- Top cover of a 90 g quadcopter's body and arms.
- Datum: floor midway between the rotors, z up, nose toward -y.
- Lower frame: joint at z 15.5; body 39.6 wide, y -39.7 to 33.5. Arms, 35° off the cross axis, lead to 15.3 mm pods at (±40, ±40). Each arm has a 3.5 mm socket, 0.5 deep, with a 1.6 mm through hole, 15 mm from the rotor and 1.5 mm to the flank side.
- Motor bells: 11.6 mm across, throwing air outward. Blades sweep above z 25.3.
- Light ring: 28.2 mm across, underside z 21.7; lamp board's top z 20.3.
- Button: 3 mm, at (0, 18), kept in by a 4.4 mm collar with its top at z 22.9.
- Camera: 13.2 mm hood, tilting 0 to 35° up on 2.5 mm pins at y -33.2, z 15.5, with 4.5 mm rubber rings at x ±8.9.
- USB socket at the tail: 7.5 wide, top z 16.95.
- Aerials lie inside.
- Knocks: 30 N at a pod.
- 20,000 a year, no side slides.

The shell must take knocks and let radio through, so it is white polycarbonate, injection moulded. With no slides allowed, every side opening starts at the joint plane: camera, USB and the pods' air vents all come off in one straight pull.

Walls are 1.2 mm in the body and 1.3 mm in the arms, and the crown stops at z 24.5, under the blades. Four 3.4 mm bosses reach 0.5 mm below the joint into the frame's sockets and locate the shell. Their blind holes take thread-forming screws from below, so none shows on top. A rib ties each boss to the arm's wall.

Four tabs fill the 1.4 mm between lamp board and light ring and carry the ring. Two pegs below them clock the board. Each camera pin gets the upper half of a 2.7 mm bearing, and beside it a 1.2 mm cross rib, hollowed to a 4.1 mm seat, which squeezes the top of the 4.5 mm rubber ring for friction. The pods' 12.7 mm bores leave 0.55 mm round the bells.

The model, in build123d:

```python
"""Upper shell."""

import functools
import math
from build123d import *

ROTOR = 40  # each rotor axis from the middle, both ways
SEAM = 15.5  # where shell and frame meet
TOP = 24.5
KEEL = 0.8  # the belly's height on its skids
WALL = 1.2
DRAFT = 0.6
CROWN = [(SEAM, 19.8, 33.5, -39.7, 4, 4), (17.9, 19.1, 32.9, -39.1, 3.7, 3.8), (20.1, 18.1, 31.6, -37.9, 3.3, 3.6), (22, 16.9, 29.5, -35.9, 3, 3.4),
         (23.4, 15.4, 26.5, -33, 2.9, 3.3), (24.2, 13.4, 22.6, -29.2, 2.8, 3.2), (TOP, 10.8, 18, -24.5, 2.7, 3.1)]
BELLY = [(SEAM, 19.8, 33.5, -39.7, 4, 4), (11.8, 19.5, 33.3, -39.4, 4, 4), (8.3, 19, 33, -38.8, 4, 4), (5.3, 18.3, 32.5, -37.9, 4, 4),
         (3, 17.4, 31.7, -36.9, 4, 4), (1.5, 16.2, 30.6, -35.7, 4, 4), (KEEL, 14.6, 29.2, -34.3, 4, 4)]
CORNER = 16  # length of a level line's corner
ARM_ANGLE = 35  # from the cross axis
ARM_TOP = [(5, 4.6, 3.3, 23.1), (36, 7.7, 5.4, 21.6)]
ARM_BOTTOM = [(5, 4.6, 3.7, 11.9), (36, 7.7, 5.6, 9.7)]
ARM_EDGE, ARM_BLEND, ARM_WALL = 1, 1.5, 1.3
ARM_SLOT_AT, ARM_SLOT_ASIDE, ARM_SLOT_L, ARM_SLOT_W, ARM_SLOT_DEEP = 13.2, 0.6, 8.4, 1.4, 0.3
POD_D, POD_BORE, POD_RIM = 15.3, 12.7, 23.5
POD_FOOT = 11.7
POD_FOOT_D = 14.2
POD_VENTS, POD_VENT_W, POD_VENT_H = (110, 180, 250), 4.2, 2.2  # in the pod's outer side, by their angle from the arm
SHELL_SCREW = (15, 1.5)
BOSS_D = 3.4
BOSS_SPIGOT = 0.5
PILOT_D = 1.15
RING_D = 28.2
RING_PLAY = 0.1
RING_DRAFT = 3
RING_SEAT = 21.7
TAB_W, TAB_REACH, TAB_BACK, PEG_D, PEG_AT = 4.4, 11.9, 15.5, 1.2, 14.2  # four tabs under the ring
BUTTON_AT, BUTTON_D = 18, 3
BUTTON_PLAY = 0.3
COLLAR_D = 4.4
COLLAR_T = 1
SWITCH_H = 1.6
CAMERA_Y, CAMERA_TILT, TILT_MOST = -33.2, 32, 35
HOOD_D = 13.2
HOOD_MOUTH_D = 11.6
HOOD_L = 7.2
PIVOT_D = 2.5
PIVOT_END = 10.3
PIVOT_PLAY = 0.2
O_SEAT_D = 4.1
SADDLE_IN, SADDLE_STEP, SADDLE_OUT, SADDLE_L = 7, 8.2, 9.5, 6.4
THIN_BOARD, POWER_BOARD_T = 0.8, 1
POWER_Z = 13.5
LIGHT_Z = 19.5
USB_W = 7.5
USB_H = 2.45
QUARTERS = [(1, -1), (-1, -1), (-1, 1), (1, 1)]
PODS = [Location((sx * ROTOR, sy * ROTOR, 0), math.degrees(math.atan2(-sy * math.sin(math.radians(ARM_ANGLE)), -sx * math.cos(math.radians(ARM_ANGLE))))) for sx, sy in QUARTERS]


def lean(height, angle=DRAFT):
    return abs(height) * math.tan(math.radians(angle))


def pin(d, root, tip, at=(0, 0), draft=DRAFT):
    """A drafted round boss or core pin, d across at its tip."""
    return Solid.make_cone(d / 2 + lean(tip - root, draft), d / 2, abs(tip - root), Plane((*at, root), z_dir=(0, 0, math.copysign(1, tip - root))))


def rib(x0, x1, y0, y1, root, tip, r=0, draft=DRAFT):
    """A drafted rib or pocket with the given outline at its tip."""
    with BuildPart() as p:
        more = lean(tip - root, draft)
        w, h = abs(x1 - x0) + 2 * more, abs(y1 - y0) + 2 * more
        with BuildSketch(Plane(((x0 + x1) / 2, (y0 + y1) / 2, root), x_dir=(1, 0, 0), z_dir=(0, 0, tip - root))):
            if r:
                RectangleRounded(w, h, r + more)
            else:
                Rectangle(w, h)
        extrude(amount=abs(tip - root), taper=draft)
    return p.part


def turned(profile):
    """A solid of revolution about z through (r, z) points."""
    with BuildPart() as p:
        with BuildSketch(Plane.XZ):
            Polygon(*profile, align=None)
        revolve(axis=Axis.Z)
    return p.part


def at_pods(shape):
    """A shape at each pod. Its y points to the body's flank, so on two of the arms it is mirrored."""
    return [place * (shape if sx * sy > 0 else shape.mirror(Plane.XZ)) for place, (sx, sy) in zip(PODS, QUARTERS)]


def level_line(z, half, tail, nose, n_tail, n_nose):
    """The body's outline at one height: straight flanks and four full corners."""
    long = min(CORNER, 1.2 * half)
    reach = lambda a, n: (math.cos(a) ** n + math.sin(a) ** n) ** (-1 / n)
    turns = [math.radians(15 * k) for k in range(6)]
    front = [(half * reach(a, n_nose) * math.sin(a), nose + long - long * reach(a, n_nose) * math.cos(a)) for a in turns]
    back = [(half * reach(a, n_tail) * math.sin(a), tail - long + long * reach(a, n_tail) * math.cos(a)) for a in turns]
    side = front + [(half, nose + long + (tail - nose - 2 * long) * k / 7) for k in range(8)] + back[::-1]
    points = [Vector(x, y, z) for x, y in side + [(-x, y) for x, y in side[-2:0:-1]]]
    return Wire([Edge.make_spline(points, periodic=True, parameters=list(range(len(points) + 1)))])


def inset(rows, wall):
    """The level lines of the surface that lies a wall's thickness inside; it runs on past the seam."""
    up, lines = math.copysign(1, rows[-1][0] - SEAM), []
    for k, row in enumerate(rows):
        a, b = rows[max(k - 1, 0)], rows[min(k + 1, len(rows) - 1)]
        slopes = [math.atan2(abs(b[0] - a[0]), abs(b[i] - a[i])) for i in (1, 2, 3)]
        drop = wall * math.cos(slopes[0])
        w, t, n = ((wall - drop * math.cos(s)) / math.sin(s) for s in slopes)
        lines.append((row[0] - up * drop, row[1] - w, row[2] - t, row[3] + n, *row[4:]))
    return lines


def arm(rows, wall=0.0):
    """One half of an arm along its pod's x, or with a wall the room in it."""
    with BuildPart() as p:
        for s, wide, flat, z in rows:
            up, past = math.copysign(1, z - SEAM), 0.2 * bool(wall)
            slope = (wide - flat) / abs(z - SEAM)
            side = wall * math.hypot(1, slope)
            foot, head = wide - side + past * slope, flat - side + wall * slope
            with BuildSketch(Plane.YZ.offset(s)) as section:
                Polygon((-foot, SEAM - up * past), (foot, SEAM - up * past), (head, z - up * wall), (-head, z - up * wall), align=None)
                if not wall:
                    fillet(section.vertices().group_by(Axis.Y)[-1 if up > 0 else 0], ARM_EDGE)
        loft(ruled=True)
    return p.part


def arm_face(rows, s):
    """Height of an arm's flat face at a distance from the rotor."""
    return rows[0][3] + (rows[1][3] - rows[0][3]) * (s - rows[0][0]) / (rows[1][0] - rows[0][0])


def pod(up):
    r = POD_D / 2
    if up:
        return turned([(0, SEAM), (r, SEAM), (r - lean(POD_RIM - SEAM, 1), POD_RIM - 0.3), (r - 0.3, POD_RIM), (0, POD_RIM)])
    return turned([(0, SEAM), (r, SEAM), (r - 0.1, POD_FOOT + 0.5), (POD_FOOT_D / 2, POD_FOOT), (0, POD_FOOT)])


@functools.cache
def hull(up, wall=0.0):
    rows = CROWN if up else BELLY
    return Solid.make_loft([level_line(*row) for row in (inset(rows, wall) if wall else rows)])


@functools.cache
def skin(up):
    """Body, arms and pods above or below the seam, as one solid."""
    with BuildPart() as p:
        add(hull(up))
        with Locations(*PODS):
            add(arm(ARM_TOP if up else ARM_BOTTOM))
        roots = [e for e in p.edges() if e.geom_type == GeomType.BSPLINE and 20 < min((e @ 0.5 - place.position - Vector(0, 0, (e @ 0.5).Z)).length for place in PODS) < 35
                 and abs((e @ 0.5).Z - SEAM) > 0.1 and e.length < 15 and hull(up).shell().distance_to(e @ 0.5) < 0.01]
        fillet(roots, ARM_BLEND)
        with Locations(*PODS):
            add(pod(up))
    return p.part


@functools.cache
def room(up, share=1.0):
    """The hollow in body and arms; with a share under 1, the surface that far into the wall."""
    with BuildPart() as channel:
        add(arm(ARM_TOP if up else ARM_BOTTOM, ARM_WALL * share))
        add(pin(POD_BORE + 2 * ARM_WALL * share + 0.2, *((TOP, SEAM - 1) if up else (0, SEAM + 1)), draft=1), mode=Mode.SUBTRACT)
    with BuildPart() as p:
        add(hull(up, WALL * share))
        with Locations(*PODS):
            add(channel.part)
    return p.part


def nose_opening(up):
    """The hood's way through the nose; its edge is the stop of the tilt."""
    way = 1 if up else -1
    with BuildPart() as p:
        for z in (0.5, 2 * HOOD_L):
            r = (HOOD_D - (HOOD_D - HOOD_MOUTH_D) * z / HOOD_L) / 2 + PIVOT_PLAY
            with BuildSketch(Plane.XY.offset(z)):
                with BuildLine():
                    ThreePointArc((r, 0), (0, way * r), (-r, 0))
                    Polyline((-r, 0), (-r, -way * HOOD_D), (r, -way * HOOD_D), (r, 0))
                make_face()
        loft(ruled=True)
    return p.part.moved(camera_place(TILT_MOST - 3 if up else 2))


def camera_place(tilt=CAMERA_TILT):
    return Location((0, CAMERA_Y, SEAM), (90 - tilt, 0, 0))


def saddle_seats():
    """Bearing for each camera pin, and a wider seat that squeezes its O-ring."""
    r, seat, end = (PIVOT_D + PIVOT_PLAY) / 2, O_SEAT_D / 2, PIVOT_END + 0.3
    profile = [(0, -end), (seat, -end), (seat, -SADDLE_STEP), (r, -SADDLE_STEP), (r, SADDLE_STEP), (seat, SADDLE_STEP), (seat, end), (0, end)]
    return turned(profile).moved(Location((0, CAMERA_Y, SEAM), (0, 90, 0)) * Rot(0, 0, 30))


def slot(at, length, width, root, tip, draft=3):
    """A drafted slot along an arm."""
    return rib(at - length / 2, at + length / 2, -width / 2, width / 2, root, tip, 0.45 * width, draft)


def pod_vents():
    """The bell throws its cooling air out through these"""
    return [Rot(0, 0, angle) * rib(POD_BORE / 2 - 1, POD_D / 2 + 0.5, -POD_VENT_W / 2, POD_VENT_W / 2, SEAM - 1, SEAM + POD_VENT_H, draft=4) for angle in POD_VENTS]


def usb_notch(up):
    """Half of the opening round the USB socket's mouth"""
    edge = POWER_Z + POWER_BOARD_T + (USB_H + 0.2 if up else -0.2)
    return rib(-USB_W / 2 - 0.3, USB_W / 2 + 0.3, CROWN[0][2] - 2.5, CROWN[0][2] + 0.5, SEAM + (-1 if up else 1), edge, draft=4)


def ring_opening():
    return pin(RING_D + 2 * (RING_PLAY - lean(TOP - RING_SEAT, RING_DRAFT)), TOP + 1, RING_SEAT, draft=RING_DRAFT)


@functools.cache
def make_upper_shell():
    light_top = LIGHT_Z + THIN_BOARD
    with BuildPart() as inside:
        for s in (-1, 1):  # each camera pin's bearing is a wall, and its O-ring's seat a cross rib
            add(rib(s * SADDLE_IN, s * (SADDLE_STEP - 0.2), CROWN[0][3], CAMERA_Y + SADDLE_L / 2, TOP, SEAM - 1))
            add(rib(s * (SADDLE_IN + 0.5), s * SADDLE_OUT, CAMERA_Y - WALL / 2, CAMERA_Y + WALL / 2, TOP, SEAM - 1))
        with PolarLocations(0, 4, 45):  # the ring lies on these tabs, the light board under them
            add(rib(TAB_REACH, TAB_BACK, -TAB_W / 2, TAB_W / 2, TOP, light_top, 0.4))
        add(pin(COLLAR_D + 1, TOP, light_top + SWITCH_H + COLLAR_T + BUTTON_PLAY, (0, BUTTON_AT)))
        add(at_pods(pin(BOSS_D, TOP, SEAM - BOSS_SPIGOT, SHELL_SCREW, 1)))
        add(at_pods(rib(SHELL_SCREW[0] - 1, SHELL_SCREW[0] + 1, SHELL_SCREW[1], POD_D / 2, TOP, SEAM + 0.3)))  # ties each boss to the arm's wall
    with BuildPart() as pod_cuts:
        r = POD_BORE / 2
        add(turned([(0, SEAM - 1), (r + lean(POD_RIM - SEAM, 1), SEAM - 1), (r, POD_RIM - 0.2), (r + 0.2, POD_RIM), (r + 0.2, TOP), (0, TOP)]))
        add(pod_vents())
        add(pin(PILOT_D - 0.1, SEAM - 1, arm_face(ARM_TOP, SHELL_SCREW[0]) - ARM_SLOT_DEEP - WALL, SHELL_SCREW))
        fall = math.degrees(math.atan2(ARM_TOP[0][3] - ARM_TOP[1][3], ARM_TOP[1][0] - ARM_TOP[0][0]))
        with Locations(Location((ARM_SLOT_AT, ARM_SLOT_ASIDE, arm_face(ARM_TOP, ARM_SLOT_AT)), (0, fall, 0))):
            add(slot(0, ARM_SLOT_L - 0.2, ARM_SLOT_W - 0.2, 0.5, -ARM_SLOT_DEEP, 15))
    with BuildPart() as p:
        add(skin(True))
        add(room(True) - inside.part, mode=Mode.SUBTRACT)
        add(at_pods(pin(BOSS_D, SEAM + 1, SEAM - BOSS_SPIGOT, SHELL_SCREW, 1)))  # the bosses' ends locate the shell in the frame
        with PolarLocations(PEG_AT, 2, 45, 180):  # two pegs clock the light board
            add(pin(PEG_D, light_top + 0.1, LIGHT_Z, draft=3))
        add([ring_opening(), nose_opening(True), saddle_seats(), usb_notch(True), pin(BUTTON_D + 0.3, light_top, TOP + 0.5, (0, BUTTON_AT))], mode=Mode.SUBTRACT)
        add(at_pods(pod_cuts.part), mode=Mode.SUBTRACT)
    return p.part


result = make_upper_shell()
```
